- Connects the earth contacts of neighbouring phases in a 24 kV switch, so that the three form one star point.
- The contacts are copper, 8 mm thick, at a pitch of 80 mm. Each ends in a round eye, 20 mm across with an 8.4 mm hole.
- One M8 steel rod runs through all three eyes and clamps the stack with a nut on a conical washer. The part sits on this rod between two eyes.
- Current flows only while a cable is earthed or a fault is earthed: 20 kA for 1 s at worst.
- Room round the rod's axis: 11 mm to the tank's roof, which is earthed, and 15 mm to the plastic switch housing.
- Sealed SF6 tank; the joints can't be retightened in 30 years.
- 7,200 a year.

The steel rod is a poor conductor, so the fault current needs copper round it. A tube does both jobs: it sets the distance between the contacts and carries the current from eye to eye.

The length is 80 − 8 = 72 mm. The bore of 9 mm slides over the M8 rod. The outside of 18 mm stays within the 20 mm eyes and leaves 2 mm to the roof.

That gives π/4 × (18² − 9²) ≈ 191 mm² of copper. At 20 kA it carries 105 A/mm², and one second warms it by 105² × 2.4×10⁻⁵ / 3.45×10⁻³ ≈ 77 K. As it carries no standing current, it starts from the gas's temperature.

The ends are the electrical joints. They are faced on the lathe, so they lie flat on the eyes under the rod's pull, and silver-plated, so their resistance stays low without service. Drawn copper tube needs no other machining.

CAD program (CadQuery, mm):

```python
"""Earth spacer."""

import cadquery as cq

PHASE = 80
CONTACT_T = 8

outside = 18
bore = 9
long = PHASE - CONTACT_T

result = cq.Workplane("XY").circle(outside / 2).circle(bore / 2).extrude(long)
```
